A wheelchair's footplate folds up about this pin, which stands out rearward from a 17.9 mm round stainless stem with a 12 mm blind cross hole, 13 mm deep. Measured from the stem's axis, the plate's barrel reaches from 19 to 87 mm with a 16.3 mm bore, and behind it a cap, held by an M6 screw that reaches 12 mm past it, squeezes a wave spring into a 1 mm gap. The worst load is 1,000 N down on the plate, 85 mm beside the pin and 35 mm behind the stem's axis, while the plate's heel leans on the stem 26 mm below the pin; it gets wet, and 20 are needed a year.

The heel turns the side load into 1,000 x 85 / 26 = 3.3 kN, which acts at the stem, 19 mm ahead of the barrel. That bends the pin with 62 N m where the barrel begins, and the direct load adds 16 N m at right angles. Together they give 160 MPa in a 16 mm journal, below the 205 of 304 stainless, which also welds to the stem and stands water.

The pin is turned in one piece. Its 12.03 mm root is pressed 12 mm into the stem and welded. A 20 mm collar, 10 mm long, bridges the space to the barrel and gives it a shoulder.

The root can't carry the load without the weld. At the stem's surface, 9 mm from its axis, the heel's force bends it with 3.27 x 9 = 29 N m and the direct load with 1,000 x (35 - 9) = 26 N m, together 39 N m. That is 230 MPa in 12 mm, over the 205. So the weld must run all round the collar and fill the gaps between its flat face and the round stem, from the root out to at least 16 mm across, which brings the stress down to 98 MPa.

The journal is 15.95 mm, so the barrel turns freely. It is 69 mm long, 1 mm more than the barrel, which sets the spring's gap when the cap is tight. The M6 thread is 14 mm deep.

The part in OpenSCAD (millimetres):

```openscad
// Foot pin.

$fn = 96;
eps = 0.01;

// thread diameter, pitch
PITCH = [[3, 0.5], [4, 0.7], [5, 0.8], [6, 1], [8, 1.25], [10, 1.5], [12, 1.75]];
LEAD_IN = 0.5;

FOOT_STEM_D = 18;
PIN_D = 12;
PIN_COLLAR_D = 20;
PIN_COLLAR_L = 10;
PIN_ROOT = 12;
BARREL_L = 68;
JOURNAL_D = 16;
FOOT_GAP = 1;
BARREL_AT = FOOT_STEM_D / 2 + PIN_COLLAR_L;
PIN_END = BARREL_AT + BARREL_L + FOOT_GAP;
PIN_OUT = shaft([
    [PIN_D + 0.03, FOOT_STEM_D / 2 - PIN_ROOT, FOOT_STEM_D / 2],
    [PIN_COLLAR_D, FOOT_STEM_D / 2, BARREL_AT],
    [JOURNAL_D - 0.05, BARREL_AT, PIN_END]
]);
PIN_TAP = 14;

// The [r, z] line of steps [d, from, to] along a rising Z, chamfered at both ends.
function shaft(steps, c = LEAD_IN) =
    let (
        line = [for (s = steps) each [[s[0] / 2, s[1]], [s[0] / 2, s[2]]]],
        last = len(line) - 1,
        p0 = line[0],
        p1 = line[last]
    )
    [
        p0 - [c, 0],
        p0 + [0, c],
        for (i = [1 : last - 1]) line[i],
        p1 - [0, c],
        p1 - [c, 0]
    ];

// A piece of revolution about Z, inside an [r, z] line.
module turned(outside) {
    rotate_extrude()
        polygon([
            [0, outside[0][1]],
            each outside,
            [0, outside[len(outside) - 1][1]]
        ]);
}

// A hole from the origin down along -Z.
module drill(d, depth) {
    translate([0, 0, -depth])
        cylinder(d = d, h = depth + eps);
}

// A blind tapped hole: the thread, and the core hole three pitches deeper.
module tap(d, depth) {
    pitch = lookup(d, PITCH);
    drill(d, depth);
    drill(d - pitch, depth + 3 * pitch);
}

difference() {
    turned(PIN_OUT);
    translate([0, 0, PIN_END])
        tap(6, PIN_TAP);
}
```
